Under a small tracked robot, a cross-shaped opening gives access to the motor board and has to be closed flush. The opening measures 23.8 × 53.2 mm along the robot and 45.6 × 14.6 across it, with its four end corners filled by screw blocks, which leave 10.8 mm between them beyond y ±20.1. Heights are upward from the belly's outer face, positions from its centre, y rearward. A loose steel weight, 2 mm thick, has its underside at 1.2 and must be clamped. Two charging studs, 3.5 mm across, pass through at x ±5, y −9.7, carry 5 V and mustn't touch the steel, which has 5.9 mm holes there. Pilot holes for 1.7 mm screws start at 3.2 up, at x ±17.5, y −4.2. Axles cross at y ±18.5, their undersides at 1.45, and the chassis ceiling is at 5.8. The robot, 2.8 N in weight, may hang on a step by this face. Make 200,000 a year.

It closes the belly, clamps the weight and insulates the studs. The axles leave only 1.45 mm above the outer face, so the plate is 1.2 mm thick, in PC-ABS for toughness when it scrapes over an edge. It is moulded and parts on its inner face. The outline leaves 0.2 mm all round.

Two countersunk screws, 8 mm long, pass through the weight's plate and pull everything up together. They sit near the middle, so the ends of the lid, more than 20 mm away, could be pushed in. A rib 6 mm wide at each end reaches to 0.1 mm under the chassis ceiling and props it there, clear of the axles.

Round each stud a sleeve, 5.7 mm outside and 3.7 inside, stands up through the hole in the steel. Stud and weight then can't meet, even if the weight shifts.

CAD program (build123d, mm):

```python
"""Belly lid. Z runs up from the ground; the belly's outer face lies at BELLY_Z."""

import math
from build123d import *

BELLY_Z = 6.5
DRAFT = 0.7
SLIP = 0.1
RUN = 0.2
SLAB_Y = 28
SLAB_TOP = 13.6
THIN = 1.3
CORE_Y = 8.7
CHASSIS_SCREWS = [(sx * 8.8, sy * 23.5) for sx in (1, -1) for sy in (-1, 1)]
HOLLOW_X, HOLLOW_Y, WING_X, WING_Y = 11.9, SLAB_Y - 1.4, 22.8, CORE_Y - 1.4
LID_T = 1.2
BALLAST_T = 2
FILM_T = 0.3
LID_SCREWS, STUDS = ((17.5, -4.2), (-17.5, -4.2)), ((5, -9.7), (-5, -9.7))
STUD_D = 3.5
SLEEVE_D = 5.7
BALLAST_Z = BELLY_Z + LID_T
MOTOR_BOARD_Z = BALLAST_Z + BALLAST_T + FILM_T
CEILING_Z = SLAB_TOP - THIN


def slope(length, angle=DRAFT):
    return length * math.tan(math.radians(angle))


def post(d, z0, z1, at=(0, 0), plane=Plane.XY, draft=DRAFT):
    """A round boss or core pin that is d across at z0 and narrows toward z1."""
    foot = Plane(plane.from_local_coords((*at, z0)), x_dir=plane.x_dir, z_dir=plane.z_dir * math.copysign(1, z1 - z0))
    length = abs(z1 - z0)
    return Solid.make_cone(d / 2, d / 2 - slope(length, draft), length, foot) if draft else Solid.make_cylinder(d / 2, length, foot)


def turned(*points):
    """A solid of revolution about Z through points (radius, z)."""
    return Solid.revolve(Face(Wire.make_polygon([(r, 0, z) for r, z in points])), 360, Axis.Z)


def countersink(at, plane=Plane.XY):
    """The seat of a countersunk 1.7 screw that goes in along -Z."""
    return plane.location * Pos(*at) * turned((0, 0.1), (1.65, 0.1), (1.65, -0.15), (0.95, -0.85), (0.95, -2), (0, -2))


def hollow_plan(inset):
    """The cross-shaped opening, made smaller by inset all round; its end corners are still whole."""
    with BuildSketch() as plan:
        RectangleRounded(2 * (HOLLOW_X - inset), 2 * (HOLLOW_Y - inset), 3)
        RectangleRounded(2 * (WING_X - inset), 2 * (WING_Y - inset), 1)
    return plan.sketch


def screw_corners(grow):
    """The screw blocks that fill the opening's four end corners, made larger by grow all round."""
    with BuildSketch() as corners:
        with Locations(*[(x + math.copysign(2, x), y + math.copysign(2, y)) for x, y in CHASSIS_SCREWS]):
            RectangleRounded(10.8 + 2 * grow, 10.8 + 2 * grow, 3.4 + grow)
    return corners.sketch


under = Plane.XY.offset(BELLY_Z).reverse()
with BuildPart() as lid:
    with BuildSketch(Plane.XY.offset(BELLY_Z)):
        add(hollow_plan(0.2))
        add(screw_corners(0.2), mode=Mode.SUBTRACT)
    extrude(amount=LID_T)
    add([post(SLEEVE_D, BELLY_Z + 0.5, BALLAST_Z + BALLAST_T - SLIP, at) for at in STUDS])  # they keep the studs off the ballast
    with BuildSketch(Plane.XY.offset(BALLAST_Z)):  # a rib props each end against the chassis
        with Locations((0, HOLLOW_Y - 0.9), (0, 4 - HOLLOW_Y)):
            Rectangle(6, 1.1)
    extrude(amount=CEILING_Z - BALLAST_Z - SLIP, taper=DRAFT)
    add([post(STUD_D + RUN, BELLY_Z, MOTOR_BOARD_Z, at, draft=0) for at in STUDS], mode=Mode.SUBTRACT)
    add([countersink(tuple(under.to_local_coords(Vector(*at, BELLY_Z)))[:2], under) for at in LID_SCREWS], mode=Mode.SUBTRACT)

result = lid.part
```
